- Sits between the two ball bearings of a robotic finger's knuckle, inside the hub that turns with the finger.
- The inner rings must be held 4.4 mm apart. They are 4.3 in outside diameter, with a 3 mm bore.
- An M3 screw runs through everything and clamps the inner rings, with up to 1 kN.
- The outer rings and the hub turn; the hub's bore is 7 mm. Nothing that is clamped may rub on them.
- The screw is pushed in after both bearings, so this part must already be in line for it.
- Forty a year.

Clamping force must pass from one inner ring to the other and never through the balls. The spacer is therefore a stiff tube, 4.4 mm long, turned from stainless steel 303.

Each end has a nose 4.3 mm in diameter and 0.3 mm long, which touches only the inner ring. Against a 3.1 mm bore that leaves 7 mm² of face, so 1 kN presses with 143 MPa.

Between the noses the body widens to 6.6 mm. A plain 4.3 mm tube could drop to the side of the hub and block the screw. The wide body can shift by only 0.2 mm in the 7 mm bore, so the screw finds its way through. Once clamped, the spacer is centred and stands clear of the turning hub.

The model, in CadQuery:

```python
"""Knuckle spacer."""

import cadquery as cq

M3 = 3
PLATE = 4  # segments, links, palm and panels
SHEET = 1.2
BOSS = 2.5
PLAY = 0.1
SLEEVE_FLANGE = 0.5
BEARING_W = 3
BEARING_FLANGE = 0.8
BEARING_RING = 4.3
BEARING_FLOAT = 0.2
SHIM_T = 0.2
SPACER_D = 6.6
SPACER_NOSE = 0.3


def turned(profile):
    """A turned piece from its half section's (radius, z) corners."""
    return cq.Workplane("XZ").polyline(profile).close().revolve(360, (0, 0, 0), (0, 1, 0))


def far_side(boss):
    """Height of the second segment's far face, and of the bracket flanges beside it."""
    return 2 * PLATE + SLEEVE_FLANGE + boss


def hub_top(boss):
    return far_side(boss) - SHEET - SHIM_T - BEARING_FLANGE - BEARING_FLOAT


def spacer_length(boss):
    return hub_top(boss) + BEARING_FLOAT - 2 * (BEARING_W - BEARING_FLANGE)


length, bore, nose, r = spacer_length(BOSS), (M3 + PLAY) / 2, BEARING_RING / 2, SPACER_D / 2

result = turned([
    (bore, 0),
    (nose, 0),
    (nose, SPACER_NOSE),
    (r, SPACER_NOSE),
    (r, length - SPACER_NOSE),
    (nose, length - SPACER_NOSE),
    (nose, length),
    (bore, length),
])
```
